Staff pull a 1 kg power supply out of a server by this part, and read its state from it.

Datum: the point on the steel end panel's outer face midway between the handle's fixings.

- The panel is 1.2 mm thick, with 3.4 mm screw holes 13 mm above and below the datum. Screws enter from inside.
- Further 3.4 mm holes lie 7.5 mm above and below. Green and amber lamps shine through the lower one from a board 5 mm behind the outer face.
- The mains inlet begins 5 mm to one side, the fan 7 mm to the other.
- Height at most 39 mm, centred; reach at most 40 mm.
- It takes a 150 N pull, and a 10 mm wide cord strap winds round it.
- The lamp colour must be visible from the aisle.
- 200,000 a year, indoors.

Pulling and showing light can be one job for one piece, if it is clear and tough. Polished polycarbonate does both, and injection moulding suits the volume.

The shape is a U, 33 mm high, 8 mm wide and 37 mm out, with a 7 mm bar. It clears the inlet by 1 mm and the fan by 3 mm. The inside is 19 mm high, room for one finger.

A 3 mm peg takes light in through the lower hole, and a wedge turns it into the leg. A matching peg and wedge sit above.

Each leg has a 10.5 mm deep pilot hole for a 2.9 mm tapping screw. From x = 13 outwards a groove 5 mm deep cores the bar, so that it does not sink. At 150 N the bar sees 150 × 26 / 4 = 975 N·mm, about 17 MPa. Sides draft 1° from the middle plane, where the mould parts.

CAD program (CadQuery, mm):

```python
"""Handle. Its own z is across the handle, its origin between the feet."""

import cadquery as cq

HANDLE_W = 8
HANDLE_H = 33
HANDLE_BAR = 7
HANDLE_REACH = 37
HANDLE_R = 11
LEG_Z = (HANDLE_H - HANDLE_BAR) / 2
PEG_Z, PEG_D, PEG_L, PILOT_D, PILOT_L, GROOVE_X = 7.5, 3, 3.4, 2.5, 10.5, 13
DRAFT = 1


def hoop(inset):
    return (
        cq.Sketch()
        .rect(2 * (HANDLE_REACH - inset), HANDLE_H - 2 * inset)
        .vertices()
        .fillet(HANDLE_R - inset)
    )


opening = cq.Workplane("XY").placeSketch(hoop(HANDLE_BAR)).extrude(HANDLE_W / 2, taper=-DRAFT)
handle = (
    cq.Workplane("XY")
    .placeSketch(hoop(0))
    .extrude(HANDLE_W / 2, taper=DRAFT)
    .cut(opening)
    .faces(">Z")
    .edges()
    .fillet(1.2)
    .mirror("XY", union=True)
    .intersect(cq.Workplane("YZ").rect(2 * HANDLE_H, 2 * HANDLE_W).extrude(2 * HANDLE_REACH))
)

# wedges that turn the light into the legs
wedges = (
    cq.Workplane("XY", origin=(0, 0, -2))
    .polyline([
        (0, PEG_Z - 2),
        (GROOVE_X - 2, LEG_Z - HANDLE_BAR / 2 + 0.5),
        (0, LEG_Z - HANDLE_BAR / 2 + 0.5),
    ])
    .close()
    .extrude(4)
    .mirror("XZ", union=True)
)
pegs = (
    cq.Workplane("YZ")
    .pushPoints([(-PEG_Z, 0), (PEG_Z, 0)])
    .circle(PEG_D / 2)
    .extrude(-PEG_L)
)
handle = handle.union(wedges).union(pegs)

# cored from the fan's side
corner_x, corner_y = HANDLE_REACH - HANDLE_R, HANDLE_H / 2 - HANDLE_R
outer_x, outer_y = HANDLE_REACH - 2.2, HANDLE_H / 2 - 2.2
inner_x, inner_y = HANDLE_REACH - (HANDLE_BAR - 2.2), HANDLE_H / 2 - (HANDLE_BAR - 2.2)
groove = (
    cq.Workplane("XY", origin=(0, 0, -HANDLE_W / 2))
    .moveTo(GROOVE_X, -outer_y)
    .lineTo(corner_x, -outer_y)
    .tangentArcPoint((outer_x, -corner_y), relative=False)
    .lineTo(outer_x, corner_y)
    .tangentArcPoint((corner_x, outer_y), relative=False)
    .lineTo(GROOVE_X, outer_y)
    .lineTo(GROOVE_X, inner_y)
    .lineTo(corner_x, inner_y)
    .tangentArcPoint((inner_x, corner_y), relative=False)
    .lineTo(inner_x, -corner_y)
    .tangentArcPoint((corner_x, -inner_y), relative=False)
    .lineTo(GROOVE_X, -inner_y)
    .close()
    .extrude(HANDLE_W - 3, taper=DRAFT)
)
handle = handle.cut(groove)

for y in (-LEG_Z, LEG_Z):
    pilot = cq.Solid.makeCone(
        PILOT_D / 2 + 0.05, PILOT_D / 2 - 0.05, PILOT_L, cq.Vector(0, y, 0), cq.Vector(1, 0, 0)
    )
    handle = handle.cut(cq.Workplane(obj=pilot))

result = handle
```
